A fixed lid keeps screws and dust off a linear slide while the slide's carriage wraps round it from below. Nobody leans on it.

Sizes count from the slide's centre line, x = 0, and the deck, z = 0.

1. It spans 531 mm between two end plates, and is held only there. Their M3 clearance holes lie at x = ±55, z = 25.
2. Inside, the carriage reaches x = ±50 and z = 26; a fixed idler fork reaches z = 26.3. A fixed block at each end reaches x = ±52 and z = 21.
3. The carriage crosses below the lid's edges with its top at z = 10.5, then rises outside from x = ±60.5.
4. A table travels above, with its underside at z = 31.
5. It is in plain view, in workshop air.
6. Make 600 a year.

A constant section 531 mm long, needed 600 times a year, suits a 6063 extrusion that is sawn, tapped at the ends and powder coated.

The top is 2 mm thick, from z = 27 to 29. That leaves 0.7 mm over the idler fork, 1 mm over the carriage and 2 mm under the table. The skirts stand at x = ±59, 1.5 mm inside the moving bars, and end at z = 16, 5.5 mm above the crossing arms.

A thickened corner runs along each side and takes an M3 thread at each end. It needs no separate bracket and stiffens the span. Its underside, at z = 21.5, passes 0.5 mm over the end blocks. With a second moment of about 2,600 mm⁴, the 0.5 kg lid sags about 0.05 mm under its own weight. A firm push in the middle would close the 1 mm gap, so it is a cover and not an armrest.

The model, in FreeCAD:

```python
"""Y cover."""

import math
import FreeCAD as App
import Part
from FreeCAD import Vector

BASE_D = 590
Y_FRONT = 55
Y_W = 118
Y_H = 29
Y_PLATE_T = 2
Y_SKIRT = 16
Y_L = BASE_D - Y_FRONT
Y_TOP_SCREW = (55, 25)
Y = Vector(0, 1, 0)
SIDES = (-1, 1)
PITCH = {3: 0.5, 4: 0.7, 5: 0.8, 6: 1, 8: 1.25}


def pair(half, middle=0):
    return (middle - half, middle + half)


def outline(y, *corners):
    """A face with corners (x, z) at that y; a corner's third number rounds it."""
    points = [Vector(c[0], y, c[1]) for c in corners]
    bends = []
    for i, corner in enumerate(corners):
        p = points[i]
        r = corner[2] if len(corner) > 2 else 0
        back = (points[i - 1] - p).normalize()
        ahead = (points[(i + 1) % len(points)] - p).normalize()
        middle = p + (back + ahead) * (r * (1 - math.sqrt(0.5)))
        bends.append((p + back * r, middle, p + ahead * r, r))
    edges = []
    for i, (start, middle, end, r) in enumerate(bends):
        edges.append(Part.LineSegment(bends[i - 1][2], start).toShape())
        if r:
            edges.append(Part.Arc(start, middle, end).toShape())
    return Part.Face(Part.Wire(edges))


def both_sides(*corners):
    """The corners of a right half, and back through their mirror images."""
    return [*corners, *((-c[0], *c[1:]) for c in reversed(corners))]


def tapped(m, place, way, depth):
    """The tool for a blind tapped hole."""
    core, deep = round(m - PITCH[m], 1), depth + round(1.5 * PITCH[m] + 0.2, 1)
    thread = Part.makeCylinder(m / 2, depth, place, way)
    drill = Part.makeCylinder(core / 2, deep - depth, place + way * depth, way)
    point = Part.makeCone(core / 2, 0, core / 2 / math.tan(math.radians(59)), place + way * deep, way)
    return thread.fuse([drill, point])


def y_cover_section(y):
    boss_x, boss_z = Y_TOP_SCREW[0] - 3.5, Y_TOP_SCREW[1] - 3.5
    return outline(y, *both_sides(
        (boss_x, Y_H - 2),
        (boss_x, boss_z, 1),
        (Y_W / 2 - 2, boss_z),
        (Y_W / 2 - 2, Y_SKIRT, 0.5),
        (Y_W / 2, Y_SKIRT, 0.5),
        (Y_W / 2, Y_H, 1.5),
    ))


length = Y_L - 2 * Y_PLATE_T
cover = y_cover_section(-length / 2).extrude(Y * length)
for s in SIDES:
    for x in pair(Y_TOP_SCREW[0]):
        cover = cover.cut(tapped(3, Vector(x, s * length / 2, Y_TOP_SCREW[1]), Y * -s, 8))

result = cover
Part.show(result)
```
